If the main latch of a robot tool changer is knocked, a small tab behind it still holds the tool. This spring carries the tab. Datum: x from the flange axis, heights from the underside of the spring's fixed root.
- Tab: 14 mm wide, 1.9 mm thick, welded underneath from x = 12.7 to 16.1. At rest its lower face is about 2.4 mm below the datum.
- Clamp bar: welded on top from x = -10.3 to -5.5.
- Motion: lifting the tab by 1.0 mm takes 8 to 10 N at x = 14.4. A stop ends the travel when the spring's free end has risen 1.2 mm. 5,000 lifts.
- Room: a slot 14.6 mm wide from x = -14.3 to 16.4. Its corners have a radius of 2.8 mm. It is open above the root, up to x = -5.3; from there its roof is 0.8 mm above the datum, and 1.1 mm from x = 4 on. The slot's sides must locate the root but not touch the moving part.
- Water may enter. 4,000 a year.

Only 0.8 mm of height is free, so the spring is a flat leaf of 301 strip, cut to outline with the grain along its length.

Width is 14 mm, like the tab. The leaf is free from the bar's edge at x = -5.5, which is 19.9 mm from the tab's middle. At 0.46 mm thick the rate is 3 × 190,000 × 0.114 / 19.9³ = 8.2 N per mm, near the low end of the 8 to 10 N. Strip 0.01 mm thinner would give only 7.7 N, so it is ordered at 0.46 to 0.48 mm. At the stop the tab's middle has risen about 1.07 mm, and the root sees 8.8 × 19.9 / 0.494 = 355 MPa, low for hard-rolled strip.

A single bend of 1.6° sets the tab about 0.5 mm lower at rest. It lies 0.7 mm beyond the bar's edge, clear of the weld.

The root is 14.3 mm wide and fits the slot with 0.15 mm a side, which locates it. The moving part has 0.3 mm a side, so it swings free.

The model, in CadQuery:

```python
"""Safety catch. The leaf, of spring strip with one shallow bend. The underside of its root, the brief's datum for heights, is at z = 11."""

import math
import cadquery as cq

BODY_H = 16.1
FLOOR_Z = 11
CATCH_HEEL_X = -14
LEAF_X = -4.8
TAB_END_X = 16.1
CATCH_HALF, CATCH_ROUND, CATCH_SLIT = 7, 2.5, 0.3
CATCH_FIT = 0.15  # the gap round the root in its slot; CATCH_SLIT is the gap round the moving part
LEAF_DROOP = 1.6
LEAF_T = 0.46
LEAF_BEND_R = 2
BAR_Z = FLOOR_Z + LEAF_T


def tongue_plan():
    """The outline of the catch: its root is wider than its leaf, and so locates it in the slot."""
    wider = CATCH_SLIT - CATCH_FIT
    root = (
        cq.Workplane("XY", origin=(CATCH_HEEL_X - wider, 0, 0))
        .box(LEAF_X - CATCH_HEEL_X + wider, 2 * (CATCH_HALF + wider), BODY_H, centered=(False, True, False))
        .edges("|Z and <X")
        .fillet(CATCH_ROUND + wider)
    )
    tab = (
        cq.Workplane("XY", origin=(LEAF_X, 0, 0))
        .box(TAB_END_X - LEAF_X, 2 * CATCH_HALF, BODY_H, centered=(False, True, False))
        .edges("|Z and >X")
        .fillet(CATCH_ROUND)
    )
    return root.union(tab)


run = TAB_END_X + 1 - LEAF_X
droop = math.radians(LEAF_DROOP)
tip_z = FLOOR_Z - run * math.tan(droop)
# from the corner of each bend to the ends of its arc
under = LEAF_BEND_R * math.tan(droop / 2)
over = (LEAF_BEND_R + LEAF_T) * math.tan(droop / 2)

leaf = (
    cq.Workplane("XZ")
    .moveTo(CATCH_HEEL_X - 1, FLOOR_Z)
    .lineTo(LEAF_X - under, FLOOR_Z)
    .tangentArcPoint((LEAF_X + under * math.cos(droop), FLOOR_Z - under * math.sin(droop)), relative=False)
    .lineTo(LEAF_X + run, tip_z)
    .lineTo(LEAF_X + run, tip_z + LEAF_T)
    .lineTo(LEAF_X + over * math.cos(droop), BAR_Z - over * math.sin(droop))
    .tangentArcPoint((LEAF_X - over, BAR_Z), relative=False)
    .lineTo(CATCH_HEEL_X - 1, BAR_Z)
    .close()
    .extrude(CATCH_HALF + 1, both=True)
    .intersect(tongue_plan())
)

result = leaf
```
